A ring closes the front of a hydraulic pump's case round the shaft, and centres the pump in its machine. Lengths count from the pump's mounting face.

- Machine: SAE B pilot, 101.6 mm, standing 9.5 mm ahead of the face.
- Case: bore 80 mm with a 0.8 mm lead-in; four M4 threads on a 90 mm circle in the face.
- Bearing: its 80 mm outer ring begins 7 mm behind the face. Keep it in place without clamping it; the inner ring turns and must stay free.
- Shaft: seal track 34.9 mm, from 5 mm behind to 6 mm ahead of the face. The bought lip seal is 35 x 55 x 11.
- Nothing may stand proud of the pilot's front.
- Hold oil at 1 bar and up to 60 °C.
- A fitter must be able to draw the ring out without prying.
- 1,500 a year.

Pilot, case spigot and seal seat must share one axis, so the ring is turned from C45 with these seats cut in one chucking.

The pilot measures 101.57 mm and tapers at its front to enter the machine. The 79.97 mm spigot ends 6.8 mm behind the face, which leaves the bearing 0.2 mm of float. A 70 mm recess keeps the ring off the bearing's inner parts.

A groove 4.1 mm wide and 2.5 mm deep, right behind the pilot, takes an O-ring of 3.1 mm cord against the case bore. The seal is pressed in from behind, up to a shoulder 6.5 mm ahead of the face.

One bar on the 80 mm bore pushes with only 0.5 kN, so four M4 screws are ample. Their 4 mm heads sit in 4.4 mm counterbores. Two M5 threads on the same circle let jacking screws push on the case's face. The front also has a ring groove, 63 to 75 mm across.

The model, in build123d:

```python
"""Seal retainer. z = 0 is the mounting face. The outside is the SAE B pilot."""

import math
from build123d import *

PILOT_D, PILOT_H = 101.6, 9.5
BEARING_OD = 80
BEARING_X = -7
SHOULDER_D = 70
END_FLOAT = 0.2
SEAL_OD = 55
SEAL_X = 6.5
CORD_GROOVE_W = 4.1
CORD_GROOVE_DEPTH = 2.5
PLAY = 0.03
COUNTERSINK = 0.5
RETAINER_BORE, FACE_GROOVE, FACE_GROOVE_DEPTH = 49, (63, 75), 5
RETAINER_PCD, HEAD_ROOM, HEAD_SINK, JACK_THREAD = 90, 8, 4.4, 5
CLEARANCE = {4: 4.5, 5: 5.5, 12: 13.5}
DOWN = (Align.CENTER, Align.CENTER, Align.MAX)


def polar(radius, angle):
    return radius * math.cos(math.radians(angle)), radius * math.sin(math.radians(angle))


def circle(radius, count, start=0):
    return [polar(radius, start + 360 * k / count) for k in range(count)]


def section(points):
    """The half section (r, z) of a round piece; a third number is the radius of the arc that ends there."""
    with BuildSketch(Plane.XZ) as half:
        with BuildLine():
            for a, b in zip(points, points[1:] + points[:1]):
                RadiusArc(a[:2], b[:2], b[2]) if len(b) > 2 else Line(a[:2], b[:2])
        make_face()
    return half.sketch.face()


def holes(face, places, *steps):
    """Stepped holes into a face; a step is (diameter, depth)."""
    with Locations(face), Locations(*places):
        add(stepped_tool(steps), mode=Mode.SUBTRACT)


def stepped_tool(steps):
    tops = [0] + [depth for _, depth in steps]
    side = [(d / 2, -z) for (d, depth), top in zip(steps, tops) for z in (top, depth)]
    return Solid.revolve(section([(0, 0), *side, (0, -tops[-1])]), 360, Axis.Z)


def lead_in(face, d, width, angle):
    """A cone at a bore's mouth; the angle is the whole point's."""
    with Locations(face):
        Cone(d / 2, d / 2 + width, width / math.tan(math.radians(angle / 2)), align=DOWN, mode=Mode.SUBTRACT)


def relief(d, start, width, depth):
    """What a groove takes from a diameter."""
    with BuildPart() as ring:
        revolve(section([(d / 2 - depth, start), (d, start), (d, start + width), (d / 2 - depth, start + width)]), Axis.Z)
    return ring.part


RETAINER_SCREWS, JACK_HOLES = circle(RETAINER_PCD / 2, 4), circle(RETAINER_PCD / 2, 2, 45)
LAND_R, PILOT_R, RETAINER_BACK = (BEARING_OD - PLAY) / 2, (PILOT_D - PLAY) / 2, BEARING_X + END_FLOAT
RETAINER_OUTLINE = [(LAND_R - 0.3, RETAINER_BACK), (LAND_R, RETAINER_BACK + 0.3), (LAND_R, 0), (PILOT_R, 0), (PILOT_R, PILOT_H - 2.5), (PILOT_R - 0.9, PILOT_H)]
RETAINER_INSIDE = [(SHOULDER_D / 2, RETAINER_BACK), (SHOULDER_D / 2, BEARING_X + 1), (SEAL_OD / 2 + 0.5, BEARING_X + 1), (SEAL_OD / 2, BEARING_X + 2.4),
                   (SEAL_OD / 2, SEAL_X), (RETAINER_BORE / 2, SEAL_X), (RETAINER_BORE / 2, PILOT_H)]

with BuildPart() as retainer:
    revolve(section(RETAINER_OUTLINE + RETAINER_INSIDE[::-1]), Axis.Z)
    add(relief(2 * LAND_R, -CORD_GROOVE_W, CORD_GROOVE_W, CORD_GROOVE_DEPTH), mode=Mode.SUBTRACT)
    with BuildSketch(Plane.XY.offset(PILOT_H)):
        Circle(FACE_GROOVE[1] / 2)
        Circle(FACE_GROOVE[0] / 2, mode=Mode.SUBTRACT)
    extrude(amount=-FACE_GROOVE_DEPTH, mode=Mode.SUBTRACT)
    holes(Plane.XY.offset(PILOT_H), RETAINER_SCREWS, (HEAD_ROOM, HEAD_SINK), (CLEARANCE[4], PILOT_H))
    holes(Plane.XY.offset(PILOT_H), JACK_HOLES, (JACK_THREAD, PILOT_H))  # threads for jacking screws
    for place in JACK_HOLES:
        lead_in(Plane((*place, PILOT_H)), JACK_THREAD, COUNTERSINK, 90)

result = retainer.part
```
